Where a wheelchair ramp meets the first turning roller of a wheel washer, fingers could be drawn in. Design a piece that closes this gap.

The deck rises toward the roller at 15 degrees. Distances are from the middle of the deck's top edge, at its underside, along the deck and square to it:
- the roller, 20 mm in diameter, has its axis 12.5 mm beyond the edge and 10.8 mm below;
- two 4 mm wood screws come down through the deck 34 mm before the edge, 147.5 mm to either side, into supports that can be rebated;
- side plates leave 314 mm between them, from 9 mm before the edge onward;
- bearing holders leave 302 mm, from 2 mm before the edge onward.

The narrowest gap to the roller may be 3 mm at most, but the roller sags 0.5 mm and must stay free. Outdoors, wet; ten a year.

Without this piece the deck's lower edge stands 6.6 mm from the roller. A flat 3 mm strip under the deck, reaching 3 mm past its edge, brings its lower corner to 2.4 mm from the roller. The gap at the strip's upper corner is 4.4 mm. The roller's sag of 0.5 mm leaves it free.

The outline follows the room. The strip is 312 mm wide where it lies under the deck, and narrows to 300 mm from 8 mm before the edge, so that its nose passes between the bearing holders with 1 mm at each side.

Two 4.5 mm holes take the deck's own screws, which clamp the strip against its supports. No further fasteners are needed.

Aluminium 5052-H32 stands the wet. The shape is flat, so a laser cuts it in one pass. Corners are rounded to 1.5 mm and the edges brushed, because hands come near them.

The model, in build123d:

```python
"""Nip strip. Clamped under the deck by its top screws, it closes the gap to the front roller to 2.4 mm, and to 4.4 at the mouth.

y runs up the deck from its toe, so the deck's top edge is at y = 380; the deck's underside lies on the strip at z = 3.
"""

from build123d import *

ROLLER_L = 300
RAMP_L = 380
STRINGER_X = 147.5
RAMP_SCREW_YS = (120, 233, 346)
RAMP_HOLE = 4.5
STRIP_T = 3
STRIP_START = 336
STRIP_END = RAMP_L + 3
STRIP_HALF = 156
STRIP_WAIST = 372
STRIP_HOLES = [(k * STRINGER_X, RAMP_SCREW_YS[-1]) for k in (-1, 1)]


def strip_outline():
    """In the ramp's own x and y; its nose reaches in between the bearing holders."""
    half = [(STRIP_HALF, STRIP_START), (STRIP_HALF, STRIP_WAIST), (ROLLER_L / 2, STRIP_WAIST), (ROLLER_L / 2, STRIP_END)]
    with BuildSketch() as outline:
        Polygon(*half, *[(-x, y) for x, y in reversed(half)], align=None)
        fillet(outline.vertices(), 1.5)
        with Locations(STRIP_HOLES):
            Circle(RAMP_HOLE / 2, mode=Mode.SUBTRACT)
    return outline.sketch


with BuildPart() as strip:
    extrude(strip_outline(), STRIP_T)

result = strip.part
```
